Up to 26 L/s of warm oil leaves a turbine's front bearing by gravity. Your piece leads it from the bearing housing to the site's drain pipe, 12 a year. Measure forward from the housing's face and down from the shaft's axis.

- The housing's outlet is a 200 mm bore, 705 mm down, with a tapped M20 hole 160 mm to each side at the same height.
- The site's pipe end, or a plug for the journey, fits a 340 mm bore at least 40 mm deep. Its mouth is 365 mm forward and its axis 800 mm down.
- Above, a coupling of radius 480 turns with the shaft. Below, a cone round the shaft leaves a radius of 1,055 at the housing's face and 1,130 from 170 forward.

Oil must never stand or back up. Beyond the oil's weight and light pipe forces there is no load.

The passage must never rise. A 200 mm bore runs level through the foot, then drops 55 mm in the 140 mm to the back of the mouth, and runs level through its 25 mm end wall into the chamber, whose floor lies lower still. Half full, the bore would need 1.7 m/s for 26 L/s, and a 55 mm drop alone gives only 1.0 m/s. But even oil that arrives slowly passes the edge of the drop no more than 140 mm deep, at 1.1 m/s, which leaves 60 mm of air above the oil.

The foot is a flange of 390 x 250 mm, 30 mm thick, with the two bolts clear of the 240 mm duct. The mouth is 380 mm in diameter outside. Its bore is cast at 330 mm and machined to 340 mm for the first 50 mm, where the pipe or plug fits. The mouth reaches from 610 to 990 mm down, so it clears the coupling by 130 mm and the cone by 140 mm.

A slanting duct between two different ends is simplest as one casting, with no weld to leak. Ductile iron pours well in 20 mm walls, and a foam pattern needs no tool.

CAD program (OpenSCAD, mm):

```openscad
/* Oil drain. The origin lies on the shaft's axis, 5250 mm behind the housing's face; x runs forward and z up. */

$fn = 192;
eps = 0.01;

CLEARANCE = 22;  // M20, ISO 273 medium
HOUSING_X = 5250;
DRAIN_R = 705;
DRAIN_D = 200;
DUCT_R = 800;
DUCT_D = DRAIN_D + 40;
DUCT_X = 5615;
DUCT_FLANGE_T = 30;
DUCT_FOOT = [250, 390, 80];  // height, width, corner radius
MOUTH_D = 380;
MOUTH_BORE = 340;
MOUTH_L = 195;
MOUTH_FLOOR = 25;
CAP_SKIRT = 40;
BOLT_Y = 160;

neck = DUCT_X - MOUTH_L - HOUSING_X;  // from the housing to the back of the mouth
fall = DUCT_R - 40 - DRAIN_R;
slope = fall / (neck - DUCT_FLANGE_T);

// Turns z along the shaft and x down.
module lengthwise(x, y, z) {
    translate([x, y, z]) rotate([0, 90, 0]) children();
}

// A pipe through level rings, each given by its centre's [x, z].
module pipe(d, rings) {
    n = $fn;
    last = len(rings) - 1;
    polyhedron(
        points = [for (c = rings, i = [0 : n - 1])
            [c[0] + d / 2 * cos(360 * i / n), d / 2 * sin(360 * i / n), c[1]]],
        faces = concat(
            [[for (i = [0 : n - 1]) i]],
            [[for (i = [n - 1 : -1 : 0]) last * n + i]],
            [for (k = [0 : last - 1], i = [0 : n - 1])
                let (j = (i + 1) % n)
                [k * n + i, (k + 1) * n + i, (k + 1) * n + j, k * n + j]]
        )
    );
}

module foot() {
    r = DUCT_FOOT[2];
    linear_extrude(DUCT_FLANGE_T)
        offset(r = r)
            square([DUCT_FOOT[0] - 2 * r, DUCT_FOOT[1] - 2 * r], center = true);
}

// The front bearing's drain falls to the mouth that the site's pipe joins.
difference() {
    union() {
        lengthwise(HOUSING_X, 0, -DRAIN_R) {
            foot();
            pipe(DUCT_D, [[-slope * eps, DUCT_FLANGE_T - eps],
                          [fall + slope * eps, neck + eps]]);
        }
        lengthwise(DUCT_X - MOUTH_L, 0, -DUCT_R)
            cylinder(d = MOUTH_D, h = MOUTH_L);
    }

    // The drain, from the housing through the mouth's floor
    lengthwise(HOUSING_X, 0, -DRAIN_R)
        pipe(DRAIN_D, [[0, -eps], [0, DUCT_FLANGE_T],
                       [fall, neck], [fall, neck + MOUTH_FLOOR + eps]]);

    // The mouth, bored wider for the cap's skirt
    lengthwise(DUCT_X - MOUTH_L + MOUTH_FLOOR, 0, -DUCT_R)
        cylinder(d = MOUTH_BORE - 10, h = MOUTH_L - MOUTH_FLOOR + eps);
    lengthwise(DUCT_X - CAP_SKIRT - 10, 0, -DUCT_R)
        cylinder(d = MOUTH_BORE, h = CAP_SKIRT + 10 + eps);

    // Bolt holes
    for (side = [-1, 1])
        lengthwise(HOUSING_X - eps, side * BOLT_Y, -DRAIN_R)
            cylinder(d = CLEARANCE, h = DUCT_FLANGE_T + 2 * eps);
}
```
